- Purpose: takes the drive from a worm in a prosthetic hand's joint and passes it to a sliding clutch ring.
- Datum: shaft axis and the worm's plane, z=0.
- Worm: one right-hand start, module 0.4, pitch diameter 5 mm, axis 8.1 mm away. Reduction 28:1.
- Shaft: 5 mm, with a 6 mm shoulder at z=-1.5. A clutch sleeve closes the space at z=2.65. The wheel turns on the shaft only when the clutch slips.
- Clutch ring: six even lugs on radius 3.82, each 0.95 mm thick and 1.9 mm long, slide right through the wheel to springs at its back. The ring that joins them, of 6.69 mm bore, starts at z=1.2 and backs off 0.25 mm in an overload.
- Case bore: 12.5 mm.
- Tooth load: 304 N in a hard grip, 625 N when the clutch slips. Sliding speed 0.15 m/s, in grease.
- Quantity: 1,200 a year.

625 N on teeth of module 0.4 decides the material. I estimate a flank pressure of about 1,100 MPa in a hard grip, more than bronze can bear, so the wheel is 16MnCr5, hobbed, case-hardened to 58 HRC and ground in the bore. Steel on steel still needs a wear trial.

28 teeth give a pitch diameter of 11.2 mm and 12 mm outside, which clears the case by 0.25 mm all round. The face is 3 mm wide. The flanks are hollow and wrap the worm, so they touch along a line instead of at a point. That needs a hob of the worm's size, fed in radially.

The six windows are 1.04 mm wide. On radius 3.82 they lie midway between bore and tooth roots and leave 0.78 mm of metal on each side. A ring-shaped recess 0.6 mm deep lets the clutch ring back off. Inside it, a 6.6 mm boss guides that ring and reaches to z=2.62, so the wheel has 0.03 mm of end play and cannot leave the worm's plane.

The part in build123d (millimetres):

```python
"""Worm wheel. Case-hardened; its flanks are hollow, and wrap the worm along a line. It turns on the shaft between a shoulder and the sleeve, and never leaves the worm's plane.

Its roots bear 250 MPa in the thumb's grip and 520 when the clutch lets go, its flanks 1110 and 1590. They slide at 0.15 m/s, phosphated, in lithium grease with MoS2."""

import math
from build123d import *

MODULE, WHEEL_TEETH, WHEEL_HALF, WORM_PITCH_D, BACKLASH, THROAT_R = 0.4, 28, 1.5, 5, 0.04, 3
LEAD_ANGLE = math.degrees(math.atan(MODULE / WORM_PITCH_D))  # 4.6, under the 5.7 of greased, phosphated steel: it locks itself
WHEEL_BORE, WHEEL_ROOT_D = 5.04, MODULE * (WHEEL_TEETH - 2.4)
LUGS = 6
LUG_SWEEP = 14
WINDOW_WIDE = 1.04
LUG_R = (WHEEL_BORE + WHEEL_ROOT_D) / 4  # midway between bore and roots, which leaves the wheel two even walls
DOG_FACE = 2.65
WHEEL_BOSS_D = 2 * LUG_R - WINDOW_WIDE
WHEEL_RECESS = 0.6
WHEEL_BOSS = ((WHEEL_BORE / 2, WHEEL_HALF), (WHEEL_BOSS_D / 2, WHEEL_HALF), (WHEEL_BOSS_D / 2, DOG_FACE - 0.03), (WHEEL_BORE / 2, DOG_FACE - 0.03))


def polar(r, angle):
    return r * math.cos(math.radians(angle)), r * math.sin(math.radians(angle))


def half_section(profile):
    with BuildSketch(Plane.XZ) as section:
        Polygon(*profile, align=None)
    return section.sketch


def gear_outline(module, teeth, backlash, shift=0.0):
    """Involute teeth at 20 degrees, with a tooth on +x; shift thickens them, between the same root and tip."""
    pitch, base = module * teeth / 2, module * teeth / 2 * math.cos(math.radians(20))
    root, tip = pitch - 1.2 * module, pitch + module
    unwound = lambda r: math.degrees(math.tan(math.acos(min(base / r, 1))) - math.acos(min(base / r, 1)))
    half = lambda r: 90 / teeth + math.degrees((shift * math.tan(math.radians(20)) - backlash / 2) / pitch) + unwound(pitch) - unwound(r)
    edges = []
    for k in range(teeth):
        up, down = ([Vector(*polar(r, 360 * k / teeth + way * half(r))) for r in (root, pitch, tip)[::-way]] for way in (-1, 1))
        edges += [Edge.make_three_point_arc(*up), Edge.make_line(up[2], down[0]), Edge.make_three_point_arc(*down),
                  Edge.make_line(down[2], Vector(*polar(root, 360 * (k + 1) / teeth - half(root))))]
    return Face(Wire(edges))


def lug_ring(wide):
    """The sections of the wheel's windows, in which the clutch ring's lugs slide."""
    with BuildSketch() as lugs:
        with PolarLocations(0, LUGS):
            SlotArc(Edge.make_circle(LUG_R, start_angle=-LUG_SWEEP / 2, end_angle=LUG_SWEEP / 2), wide)
    return lugs.sketch


twist = math.degrees(math.tan(math.radians(LEAD_ANGLE)) / (MODULE * WHEEL_TEETH / 2))
teeth = lambda z: gear_outline(MODULE, WHEEL_TEETH, BACKLASH, THROAT_R - math.sqrt(THROAT_R ** 2 - z ** 2))
with BuildPart() as wheel:
    loft([Pos(0, 0, z) * Rot(0, 0, z * twist) * teeth(z) for z in (-WHEEL_HALF, 0, WHEEL_HALF)])
    revolve(half_section(WHEEL_BOSS), Axis.Z)
    Hole(WHEEL_BORE / 2)
    with BuildSketch(Plane.XY.offset(WHEEL_HALF)):  # room for the ring from which the lugs rise
        Circle(LUG_R + WINDOW_WIDE / 2)
        Circle(WHEEL_BOSS_D / 2, mode=Mode.SUBTRACT)
    extrude(amount=-WHEEL_RECESS, mode=Mode.SUBTRACT)
    extrude(lug_ring(WINDOW_WIDE), amount=WHEEL_HALF, both=True, mode=Mode.SUBTRACT)

result = wheel.part
```
